A 12 kg battery slides into a robot from the rear. A small steel bar, screwed across one corner of its end face, stops it from sliding out. This part holds that bar.

- Stand on the steel base plate.
- Present a flat rear face level with the battery's end face.
- Take two M6 screws from the rear, on one vertical line, 17 and 33 mm above the base plate.
- Resist 600 N rearward, a 5 g bump, acting 25 mm above the base plate and 36 mm to one side of the screw line.
- Stay clear of the battery, whose side is 20 mm from the screw line.
- Survive repeated battery changes.
- Quantity: 400 a year, for dry indoor use.

A sawn length of 16 mm square S235 bar does the whole job. It welds to the base plate, gives a flat face for the keeper bar and is thick enough to be tapped, so there are no loose nuts to lose during a battery change.

The 600 N push bends the foot with 15 N m; over 683 mm³ that is 22 MPa. Acting 36 mm to the side, it also twists the post with 21.6 N m, about 25 MPa. Both are small for this steel.

Half the width is 8 mm, so 12 mm stays free beside the battery. The M6 threads go right through the 16 mm depth, which lets chips fall out and gives the screws ample length. The post is 42 mm high and leaves 9 mm above the upper screw's centre. Sawing, drilling and tapping are its only cuts.

The model, in build123d:

```python
"""Keeper post."""

from build123d import *

CLEARANCE = 25
BASE_T = 10
BASE_Z = CLEARANCE + BASE_T
KEEPER_ZS = (52, 68)
KEEPER_POST = 16
UP = (Align.CENTER, Align.CENTER, Align.MIN)
DOWN = (Align.CENTER, Align.CENTER, Align.MAX)
X, Y, Z = Vector(1, 0, 0), Vector(0, 1, 0), Vector(0, 0, 1)


def at(x, y, z, normal=Z, across=None):
    """A place whose z points along normal."""
    return Plane((x, y, z), x_dir=across or (Y if abs(normal.X) > 0.5 else X), z_dir=normal).location


def bore(d, depth):
    Cylinder(d / 2, depth, align=DOWN, mode=Mode.SUBTRACT)


with BuildPart() as post:
    Box(KEEPER_POST, KEEPER_POST, KEEPER_ZS[1] + 9 - BASE_Z, align=UP)
    with Locations(*[at(0, -KEEPER_POST / 2, z - BASE_Z, -Y) for z in KEEPER_ZS]):
        bore(6, KEEPER_POST)

result = post.part
```
